Eight covers a year, please, for the electronics end of an arm joint that sits inside a tubular link.

Take z = 0 at the shoulder of the joint's housing, and z upward out of the joint. The housing is 111 across below the shoulder. Above it is a 106.9 seat, 14 long, with six M3 threads right through its wall at z = 4.5, evenly spaced from the x axis. An O-ring lies at z = 10.5; it measures 107.7 outside when free.

Inside, the slip ring's screws reach z = 35.3. An 8 mm cable rises at x = 22, y = -25 and must leave through a bought rubber grommet, made for a 12 mm hole in a 3 mm wall.

The link leaves 118 mm between its flats. The cover keeps dust out and takes no load beyond a tug on the cable.

The O-ring needs a round, smooth bore, so the cover is turned from 6061-T6. Bored 107, it slides over the 106.9 seat and squeezes the ring by 0.35 mm on each side. A 0.6 chamfer opens the mouth to 108.2, wider than the free ring, so the ring is led in and not cut.

The outside is 111, flush with the housing. That leaves a 2 mm wall and 3.5 mm to the link's flats. The roof is 3 mm because the grommet is made for that, and its 12 mm hole lies straight over the rising cable.

The cover is 50 tall, so the roof's underside is at 47 and clears the slip ring's screws by 11.7 mm. Six 3.4 mm holes take M3 screws at 4.5 from the mouth, outside the O-ring. Their threads lead through the housing's wall and so past the ring; the screws are therefore set with a thread locker that also seals. The ring passes these holes as the cover goes on, so their inner edges must be broken.

The part in build123d (millimetres):

```python
"""Roll cap. It has a way for the cable into the link. The housing's shoulder, z = 0 in the brief, lies on z = 190 here"""

from build123d import *

CLEAR = {3: 3.4, 4: 4.5, 5: 5.5, 6: 6.6, 8: 9, 10: 11, 12: 13.5, 16: 17.5}
BARREL_D = 111
CAP_SEAT_D = 107
CAP_SEAM = 190
CAP_TOP = 240
CAP_SCREW_Z = 194.5
PLUG_X = 22
PLUG_Y = 25
DOWN = (Align.CENTER, Align.CENTER, Align.MAX)


def radial(radius, z, count, start=0):
    """Places round a barrel, looking outward."""
    return [Rot(0, 0, start + 360 * k / count) * Pos(radius, 0, z) * Rot(0, 90, 0) for k in range(count)]


def outline(*corners, plane=Plane.XY):
    """A face through corners (x, y), or (x, y, radius) where they are rounded."""
    area = sum(a[0] * b[1] - a[1] * b[0] for a, b in zip(corners, corners[1:] + corners[:1]))
    with BuildSketch(plane) as sketch:
        Polygon(*[corner[:2] for corner in corners][::1 if area > 0 else -1], align=None)
        for x, y, radius in (corner for corner in corners if len(corner) == 3):
            fillet(sketch.vertices().sort_by_distance((x, y, 0))[0], radius)
    return sketch.sketch


def turned(*corners):
    """Half the section of a round piece, through (diameter, z), or (diameter, z, chamfer)."""
    flat, points = [Vector(corner[0] / 2, corner[1]) for corner in corners], []
    for k, corner in enumerate(corners):
        sides = (flat[k - 1], flat[(k + 1) % len(flat)])
        points += [flat[k] + (side - flat[k]).normalized() * corner[2] for side in sides] if len(corner) == 3 else [flat[k]]
    return outline(*[(point.X, point.Y) for point in points], plane=Plane.XZ)


def drill(places, diameter, depth):
    with Locations(*places):
        Cylinder(diameter / 2, depth, align=DOWN, mode=Mode.SUBTRACT)


def make_end_cap(top=CAP_TOP, roof=3):
    with BuildPart() as part:
        revolve(turned((CAP_SEAT_D, CAP_SEAM, 0.6), (BARREL_D, CAP_SEAM, 0.6), (BARREL_D, top, 2), (0, top), (0, top - roof), (CAP_SEAT_D, top - roof)), Axis.Z)
        drill(radial(BARREL_D / 2, CAP_SCREW_Z, 6), CLEAR[3], 3)
    return part.part


with BuildPart() as part:
    add(make_end_cap())
    drill([Pos(PLUG_X, -PLUG_Y, CAP_TOP)], 12, 3)

result = part.part
```
